Job: join a rover's wheel disc to its axle, so that the wheel comes off by hand tools from outside. Annual need: 120.

Datum: the axle's shoulder, z outward. Beyond it the axle is 11.98 mm in diameter and ends at z = 19.5. A 4 × 4 × 10 mm key lies in it from z = 3.5 to 13.5, its top 7.5 mm from the axis.

The wheel's disc lies from z = 0 to 3. It has a 15 mm bore, which must be centred on the axle, and four 3.4 mm holes on a 21 mm circle, at 45° to the key. A notch in the disc lets the key pass. Bolt heads on the wheel leave a free circle of 66 mm.

Torque is 2.4 N m, reversing. A skid tilts the wheel with 19.7 N m about the disc's outer face: 200 N sideways at the tyre's radius of 76 mm, and the wheel's load of 250 N, 18 mm inboard of that face. The wheel must not creep along the axle or rattle on its key.

The hub has to centre, drive and lock. I turn it from free-cutting steel, with spigot and bore in one chucking so the disc runs true, and black it afterwards.

A spigot, 14.98 mm across and 3 mm long, fills the disc's bore and stops on the axle's shoulder. The body behind it is 26 mm across and 10 mm long. Four M3 threads take screws from inside the disc; in a skid the tilt puts about 520 N on the most loaded one.

The 12 mm bore has a broached keyway, with its floor 7.8 mm from the axis, 0.3 mm above the key. Torque puts 2,400 / 6 = 400 N on the key, or 400 / (6 × 1.5) = 44 N/mm² on its straight flank.

Two M4 threads at mid-length lock it. One screw presses on the key and stops its rattle; the other, square to it, presses on the axle. Both are reached from outside the wheel.

CAD program (CadQuery, mm):

```python
"""Hub."""

import cadquery as cq

MEDIUM = 3
AXLE_END_D, FIT = 12, 0.02
KEY_W = 4
HUB_KEYWAY = 7.8
HUB_D, HUB_L, HUB_PCD, HUB_HOLE_ANGLE = 26, 10, 21, 45
HUB_PILOT_D = 15
LEAD_IN = 0.5


def turned(outline):
    """The half section of a round piece, from (diameter, z) corners."""
    return cq.Workplane("XZ").polyline([(d / 2, z) for d, z in outline]).close()


def hub_circle():
    return cq.Workplane("XY").polarArray(HUB_PCD / 2, HUB_HOLE_ANGLE, 360, 4)


def hub_outline():
    """As (diameter, z) from the spigot's end, which stops on the axle's shoulder; z = 0 bears on the disc."""
    spigot, c = HUB_PILOT_D - FIT, LEAD_IN
    return [(spigot - 0.6, -MEDIUM), (spigot, 0.3 - MEDIUM), (spigot, 0), (HUB_D - 2 * c, 0), (HUB_D, c), (HUB_D, HUB_L - c), (HUB_D - 2 * c, HUB_L)]


bore = [(AXLE_END_D + 2 * LEAD_IN, HUB_L), (AXLE_END_D, HUB_L - LEAD_IN), (AXLE_END_D, 0.3 - MEDIUM), (AXLE_END_D + 0.6, -MEDIUM)]
part = (
    turned(hub_outline() + bore)
    .revolve(360, (0, 0, 0), (0, 1, 0))
    .cut(cq.Workplane("XY").box(HUB_KEYWAY, KEY_W, 2 * HUB_L, centered=(False, True, True)))
    .cut(hub_circle().circle(3 / 2).extrude(HUB_L, both=True))
)
for way in ((1, 0, 0), (0, 1, 0)):
    plane = cq.Plane(origin=(0, 0, HUB_L / 2), xDir=(0, 0, 1), normal=way)
    part = part.cut(cq.Workplane(plane).circle(4 / 2).extrude(HUB_D))

result = part
```
